The brush deck of a floor robot hangs on four nearly level links, two on each side. Each pair ends on one of these parts, which stands on the deck plate.

- Datum: top of the deck plate, below the pivots.
- Pivots 42 and 90 mm up, on one vertical line.
- Each pivot is a shoulder screw with a 10 mm shoulder and an M8 thread 13 mm long. It enters from the outside, and its shoulder ends on this part's outer face.
- That face lies 79.5 mm from the deck's middle. The motor's foot reaches 60 mm from the middle.
- With the deck raised, the frame is 110 mm above the datum.
- If the brush's edge catches, the lower link pulls with 3.5 kN and the upper pushes with 2.7 kN, both along the direction of travel.
- Wet; 1,000 a year.

Both link forces run along the direction of travel, close beside this part, so a flat plate on edge carries them mainly in its own plane. It is laser-cut from 8 mm S235.

The thickness comes from the thread: 8 mm gives an M8 screw a full diameter of engagement, with no nut to reach beside the motor. It also leaves 11.5 mm to the motor's foot.

The plate tapers from 90 mm at the foot, for a long weld, to 28 mm at the top. The bending peaks at the lower pivot: 2.7 kN × 48 mm = 130 N m. On 65 mm of width less the hole that is about 23 MPa, so stiffness and weld length decide the outline and not strength. The top is at 103 mm, 7 mm under the frame, with rounded corners.

CAD program (FreeCAD, mm):

```python
"""Deck upright. z counts from the floor with the deck raised; the datum, the top of the deck plate, is at z = 168."""

import FreeCAD as App
import Part
from FreeCAD import Vector

Y = Vector(0, 1, 0)

STEEL_T = 8
DECK_Z = 160
DECK_T = 8
DECK_TOP = DECK_Z + DECK_T
DECK_PIVOTS = (210, 258)
top = DECK_PIVOTS[1] + 13
corners = [(45, DECK_TOP), (14, top), (-14, top), (-45, DECK_TOP)]
bores = [(8, 0, z) for z in DECK_PIVOTS]
t = STEEL_T

outline = Part.makePolygon([Vector(x, -t / 2, z) for x, z in corners + corners[:1]])
plate = Part.Face(outline).extrude(Y * t)

# Round the two top corners
top_corners = [e for e in plate.Edges if abs(e.CenterOfMass.y) < 1e-6 and abs(e.CenterOfMass.z - top) < 1e-6]
plate = plate.makeFillet(10, top_corners)

for d, x, z in bores:
    plate = plate.cut(Part.makeCylinder(d / 2, t, Vector(x, -t / 2, z), Y))

result = plate
Part.show(result)
```
